The last gear mesh in a robot's wrist needs its play set at assembly and again after wear. Your part holds the pinion's two bearings and must move the pinion at least 0.1 mm towards or away from the ring gear.

It sits in a 22 H7 bore, 34 mm long, in the aluminium wrist; the bore's rear end is the datum. The ring gear's axis is 42 mm from the pinion's nominal axis. Square to that line, the bore's axis lies 0.4 mm beside the pinion's. Two M4 set screws enter from the side that faces away from the pinion's axis, at mid-length, 4 mm to each side of the bore's middle.

The bearings are 8 × 19 × 6, one flush with each end, with an 11 mm spacer sleeve between them. The pinion overhangs at the front and pushes sideways with up to 630 N. Grease all round. Yearly quantity 1,500.

The 0.4 mm offset between the axes makes the adjustment. I bore the bearing seats 0.4 mm off the cartridge's own centre, so turning it by 15° moves the pinion 0.4 × sin 15° = 0.1 mm along the line of centres. At a 20° pressure angle that changes the play by about 0.07 mm.

A flat across the middle, 9 mm from the centre and 5 mm wide, lies under the two set screws. Driving one in and backing the other out rocks the cartridge; tightening both locks it.

A plain flat would jam it at about 5°, where the pinion has moved only 0.03 of the 0.1 mm. The flat tilts away under the screw's 2.5 mm end, whose inner edge then pushes with a lever of 2.75 mm at first and 0.4 mm at 15°; at a friction of 0.1, the flat and the bore take 0.1 × (9 + 11) = 2 mm of it. So a groove runs along the cartridge through the flat's middle, 6 mm wide and 0.8 mm deep. The screws push on the groove's edges, with a lever that grows from 3 mm to 5.2 mm, and 1.1 mm of wall is left over the 15 mm bore. The groove is only 12 mm long, because it would cut into the bearing seats if it ran from end to end.

Beside the 19.02 mm seats the wall is only about 1.1 mm on the thin side, so I choose tempered 42CrMo4 rather than aluminium. It is turned from bar and ground to 21.98 mm, so that it turns in its bore without shake. The seats are 6 mm deep, bored on the mill, and the bearings slide in with retaining compound. A 15 mm bore between them clears the spacer and leaves a shoulder for each outer ring.

CAD program (CadQuery, mm):

```python
"""Pinion cartridge. Its axis is z, which runs forward; the bore's rear end, the datum, is at z = 21. The set screws come from +y."""

import cadquery as cq

SLIP = 0.02  # play of a ring that slides into its seat
CARTRIDGE_D, CARTRIDGE_FLAT, ECCENTRIC = 22, 9, 0.4
GROOVE_W, GROOVE_DEPTH, GROOVE_L = 6, 0.8, 12  # through the flat's middle; the set screws push on its edges
PINION_BEARING = (8, 19, 6)
CHAMBER_X = 55
REAR_BEARING_X = 21
LEAD_IN = 0.5

SEAT_R = (PINION_BEARING[1] + SLIP) / 2
SHAFT_R = 15 / 2
REAR_FLOOR = REAR_BEARING_X + PINION_BEARING[2]
FRONT_FLOOR = CHAMBER_X - PINION_BEARING[2]
MIDDLE = (REAR_BEARING_X + CHAMBER_X) / 2

cartridge = (
    cq.Workplane("XY", origin=(0, 0, REAR_BEARING_X))
    .circle((CARTRIDGE_D - SLIP) / 2)
    .extrude(CHAMBER_X - REAR_BEARING_X)
    .edges("%CIRCLE")
    .chamfer(0.3)
)

# rear bearing seat, shaft hole and front bearing seat, off centre
bore = (
    cq.Workplane("XZ", origin=(0, -ECCENTRIC, 0))
    .polyline([
        (0, REAR_BEARING_X),
        (SEAT_R + LEAD_IN, REAR_BEARING_X),
        (SEAT_R, REAR_BEARING_X + LEAD_IN),
        (SEAT_R, REAR_FLOOR),
        (SHAFT_R, REAR_FLOOR),
        (SHAFT_R, FRONT_FLOOR),
        (SEAT_R, FRONT_FLOOR),
        (SEAT_R, CHAMBER_X - LEAD_IN),
        (SEAT_R + LEAD_IN, CHAMBER_X),
        (0, CHAMBER_X),
    ])
    .close()
    .revolve(360, (0, 0), (0, 1))
)

# flat for the set screws
flat = (
    cq.Workplane("ZX", origin=(0, CARTRIDGE_FLAT, MIDDLE))
    .rect(5, CARTRIDGE_D)
    .extrude(CARTRIDGE_D / 2 - CARTRIDGE_FLAT)
)

# groove in that flat
groove = (
    cq.Workplane("ZX", origin=(0, CARTRIDGE_FLAT - GROOVE_DEPTH, MIDDLE))
    .slot2D(GROOVE_L, GROOVE_W)
    .extrude(CARTRIDGE_D / 2 - CARTRIDGE_FLAT + GROOVE_DEPTH)
)

result = cartridge.cut(bore).cut(flat).cut(groove)
```
